- Job: tie the shelf that carries a robot leg's upper hip bearing to the frame's foot plate below it.
- Datum: the hip's upright axis and the foot plate's top. The shelf's underside is at 133 mm.
- Angles run from the middle of the bearing carrier, whose M16 screws enter the shelf at radius 147 mm, at ±18° and ±42°.
- Inside, the leg's barrel turns with a 125 mm radius. A seal track of 126 mm radius lies on the foot plate.
- At +49° the part's end stops the leg: a steel lug spanning radii 125 to 140 mm and heights 5 to 25 mm strikes it. At −49° another stop block adjoins.
- Loads: up to 175 kN sideways at the bearing, shared with nearby walls; 6 kN m of drive torque into the stop.
- Outdoors, −30 to +45 °C. 400 a year.

The part has to be a wall that follows the barrel, runs along the carrier's screws and ends squarely where the lug strikes.

A strip of S355, laser-cut and rolled, does this without machining, and it welds to both plates. It is 133 mm high and covers 98°, from stop to stop.

The inner radius is 128 mm, which leaves 3 mm to the turning barrel and 2 mm to the seal track. The wall is 10 mm thick, so it spans radii 128 to 138 mm and the lug covers its whole thickness.

Those gaps leave no room for a fillet weld inside. Both long edges are therefore ground to a bevel on the inside, which isn't drawn, then welded through from there and dressed flush toward the barrel. That side is open until the leg goes in. Behind the arc a frame wall stands only 32 mm off, too close for a torch under the shelf. The M16 threads come within 1 mm of the wall's outside, so they are cut after welding.

At the stop, 6 kN m at 133 mm radius is 45 kN. On 10 by about 19 mm of contact that is some 235 MPa, below the steel's 355. In shear the arc offers about 228 × 10 mm. If it took all 175 kN alone, the average would be 77 MPa. But a push through the arc's middle also bends it, across its shallow side. Held by both plates, it would see 175 kN × 66.5 mm = 11.6 kN m on a section modulus of 13.3 cm³, which is some 870 MPa. Alone it yields at about 71 kN, so it can't do without the nearby walls. Two of them, 8 mm thick, lie nearly along such a push and are welded to the shelf over 175 mm in all. They are much the stiffer, so they take most of it. Even all 175 kN would put 125 MPa of shear on them, and they yield at some 205.

CAD program (CadQuery, mm):

```python
"""Hip saddle. Z is the hip's axis, with 0 at the foot plate's top. The arc starts on the X axis, which is the brief's -49 degrees."""

import cadquery as cq

BELLY_Z = 890
FOOT_T = 25
FOOT_TOP = BELLY_Z + FOOT_T
SHELF_Z = 1048
COLLAR_D = 250
YOKE_HALF = 49
SADDLE_R, SADDLE_T, SADDLE_H = COLLAR_D / 2 + 3, 10, SHELF_Z - FOOT_TOP

saddle = (
    cq.Workplane("XZ")
    .moveTo(SADDLE_R, 0)
    .rect(SADDLE_T, SADDLE_H, centered=False)
    .revolve(2 * YOKE_HALF, (0, 0, 0), (0, 1, 0))
)

result = saddle
```
